- The outer cover of a turning crank disc on a trainer for arms and legs. It closes an ABS dish, hides the screws inside and is what the patient looks at.
- Datum: the crank's axis, z = 0 on the cover's outer side, x toward the crank pin.
- The dish's rim is an ellipse with half axes of 111 along x and 83 across. Its rim and ribs end at z = -2.2, and its opening is 2.4 smaller all round, narrowing to about 2.5 smaller at z = -3.4.
- A pin 10 across comes through at x = 89 and a peg 4 across at x = 71. Neither may load the cover. Behind it the pin has a hexagon 15.9 across flats and the peg a boss 10 across, which both reach z = -2.4.
- A screw head in the middle reaches z = -2.7.
- Handles turn 1.5 in front of the cover.
- The cover is never taken off. It should carry a decoration that can't peel or wear away.
- It turns at up to 60 rpm, close to hands and knees.
- Make 6,000 a year.

The cover stays on for good, so I mould it in the dish's own ABS and solvent-weld it to the rim and ribs. That needs no screws or clips near the patient's hands.

It is a plate of 222 x 166 mm, 2.2 mm thick, which clears the screw head by 0.5 mm, and the pin's hexagon and the peg's boss by just 0.2 mm. The outer edge is rounded to 2 mm for hands and knees. On the back a lip 1.2 mm high fits 0.2 mm inside the dish's opening, 0.1 mm at the lip's tip, and centres the cover while the solvent sets.

The holes are 12 mm for the pin and 6 mm for the peg, which leaves 1 mm all round. A close fit with 0.15 mm all round would be too little: the lip's half axes differ by 28 mm, so 0.1 mm of play lets the cover turn by 0.1 / 28 rad, or 0.2°, and that is 0.3 mm at the pin. The cover could then set against pin or peg and be loaded by them. With 1 mm, 0.7 mm is still left at the pin. The pin's hexagon and the peg's boss are wider than the holes, so they close the view into the dish.

The decoration is moulded in: a two-armed spiral, 10 mm wide and 0.8 mm deep. Being sunk, it doesn't reach into the 1.5 mm gap to the handles. It leaves 1.4 mm of plate under it and ends short of the peg's hole.

The part in CadQuery (millimetres):

```python
"""Disc face."""

import math
import cadquery as cq

CRANK_R = 89
DISC_A = 111
DISC_B = 83
DISC_WALL = 2.2
DISC_EDGE_R = 2
SPIRAL_START, SPIRAL_PITCH, SPIRAL_TURNS, SPIRAL_W, SPIRAL_DEPTH = 8.5, 17, (180, 180, 180, 50), 10, 0.8
PIN_D = 10
PEG_D = 4
PEG_OFFSET = 18
HOLE_GAP = 1  # all round pin and peg: the lip's play lets the cover turn by 0.3 at the pin


ball = (SPIRAL_W**2 / 4 + SPIRAL_DEPTH**2) / 2 / SPIRAL_DEPTH
face = cq.Workplane("XY").ellipse(DISC_A, DISC_B).extrude(-DISC_WALL).edges(">Z").fillet(DISC_EDGE_R)
lip = (  # lip that centres it in the shell
    cq.Workplane("XY", origin=(0, 0, -DISC_WALL))
    .ellipse(DISC_A - 2.6, DISC_B - 2.6)
    .ellipse(DISC_A - 3.8, DISC_B - 3.8)
    .extrude(-1.2)
)
face = face.union(lip)
for d, x in ((PIN_D, CRANK_R), (PEG_D, CRANK_R - PEG_OFFSET)):
    face = face.cut(cq.Workplane("XY").center(x, 0).circle(d / 2 + HOLE_GAP).extrude(-DISC_WALL))

# one of the relief's two arms: half circles about two centres
start = end = (0, SPIRAL_START)
path = cq.Workplane("XY").moveTo(*start)
for i, turn in enumerate(SPIRAL_TURNS):
    y = (-1) ** i * -SPIRAL_PITCH / 2
    r = SPIRAL_START + SPIRAL_PITCH * (i + 0.5)
    a0 = math.radians(90 + 180 * i)
    a1 = a0 - math.radians(turn)
    middle = (a0 + a1) / 2
    end = (r * math.cos(a1), y + r * math.sin(a1))
    path = path.threePointArc((r * math.cos(middle), y + r * math.sin(middle)), end)
path = path.wire()

arm = (
    cq.Workplane("YZ")
    .center(SPIRAL_START, ball - SPIRAL_DEPTH)
    .circle(ball)
    .sweep(path, transition="transformed")
)
face = face.cut(arm).cut(arm.rotate((0, 0, 0), (0, 0, 1), 180))

ends = [(s * x, s * y) for s in (1, -1) for x, y in (start, end)]
balls = (
    cq.Workplane("XY", origin=(0, 0, ball - SPIRAL_DEPTH - 0.05))
    .pushPoints(ends)
    .sphere(ball, direct=(0, 1, 0), combine=False)
)
face = face.cut(balls)

result = face
```
